Please design the moving contact of a 12 V, 30 A changeover switch. Zero height is the top of three fixed contacts, 5 mm across, at x = 0 and ±10.4.

The bridge rides in a slider that moves 4.56 mm each way. It joins the middle contact to one end contact; in the centre it touches none. Closing must come after 2.3 mm of travel, with some wipe.

Four fixed cams stand at x ±5.2, y ±3.2. They are 1.2 mm wide, with 20 degree flanks and rounded tops 1.05 mm high. Two springs in the slider, at x ±5.2, are 3.8 mm across and press with 3.6 N each when closed. Uncompressed at assembly, they reach down to zero height, and the bridge must already be located then.

The slider offers two slots 4.3 mm wide, from x 8.1 to 9.9 on each side, upward from 2.3 to 6.45. Its channel is 8.3 mm wide at the top. 200,000 a year.

Copper strip 1 mm thick and 4 mm wide carries 30 A at 7.5 A/mm². A progressive die embosses, notches and bends it; silver plating covers the contact faces.

Two dimples, 10.4 mm apart and 0.6 mm high, stand directly under the springs, so each contact gets one spring's full force. In the centre, the cams hold the flat underside 1.05 mm up and the dimples 0.45 mm clear.

Wings spanning 7.8 mm ride on the cams beside the contacts. They are 4.4 mm long, so their trailing edges leave the flanks 3.6 mm from centre. The dimples then land and wipe for 0.95 mm.

The ends bend up into lugs, 4.8 mm high from the underside. Even on uncompressed springs they enter the slots by about 1.5 mm, so the bridge cannot slip sideways before the switch is closed up.

The model, in OpenSCAD:

```openscad
// Contact bridge. It stands on its two dimples at z = 0, with a spring over each.
// Its wings ride on the fixed cams, and its bent lugs float in the slider's slots.

$fn = 96;
eps = 0.01;

CONTACT_PITCH = 10.4;

BRIDGE_L = 19.5;
BRIDGE_W = 4;
BRIDGE_T = 1;
LUG_H = 4.8;
LUG_R = 0.8;

WING_L = 4.4;
WING_SPAN = 7.8;
WING_R = 0.5;
DIMPLE_D = 2;
DIMPLE_H = 0.6;

CORNER_R = 0.8;

contacts = [[-CONTACT_PITCH / 2, 0], [CONTACT_PITCH / 2, 0]];

top = DIMPLE_H + LUG_H;
bend_x = BRIDGE_L / 2 - BRIDGE_T - LUG_R;
bend_z = DIMPLE_H + BRIDGE_T + LUG_R;

// Area between the lugs, with bends of radius r at the bottom
module trough(r, height) {
    hull() {
        for (side = [-1, 1])
            translate([side * bend_x, bend_z]) circle(r);
        translate([-bend_x - r, bend_z])
            square([2 * (bend_x + r), height - bend_z]);
    }
}

// Front view: the strip with both lugs bent up
module side_profile() {
    difference() {
        trough(LUG_R + BRIDGE_T, top + eps);
        trough(LUG_R, top + 2 * eps);
    }
}

// End view: full width below, rounded lug corners on top
module end_profile() {
    hull()
        for (side = [-1, 1])
            translate([side * (BRIDGE_W / 2 - CORNER_R), top - CORNER_R])
                circle(CORNER_R);
    translate([-WING_SPAN / 2 - eps, 0])
        square([WING_SPAN + 2 * eps, top - CORNER_R]);
}

// Top view: the strip and its wings, rounded at the tips and at the roots
module plan() {
    offset(r = -WING_R) offset(delta = WING_R) {
        square([BRIDGE_L + 2 * eps, BRIDGE_W], center = true);
        for (p = contacts)
            translate(p)
                offset(r = WING_R) offset(delta = -WING_R)
                    square([WING_L, WING_SPAN], center = true);
    }
}

module bridge() {
    intersection() {
        rotate([90, 0, 0])
            linear_extrude(WING_SPAN + 2 * eps, center = true) side_profile();
        rotate([90, 0, 90])
            linear_extrude(BRIDGE_L + 4 * eps, center = true) end_profile();
        linear_extrude(top + eps) plan();
    }
}

module dimple() {
    cylinder(
        h = DIMPLE_H + eps,
        r1 = DIMPLE_D / 2,
        r2 = DIMPLE_D / 2 + DIMPLE_H + eps
    );
}

difference() {
    union() {
        bridge();
        for (p = contacts)
            translate(p) dimple();
    }
    for (p = contacts)
        translate([p[0], p[1], BRIDGE_T]) dimple();
}
```
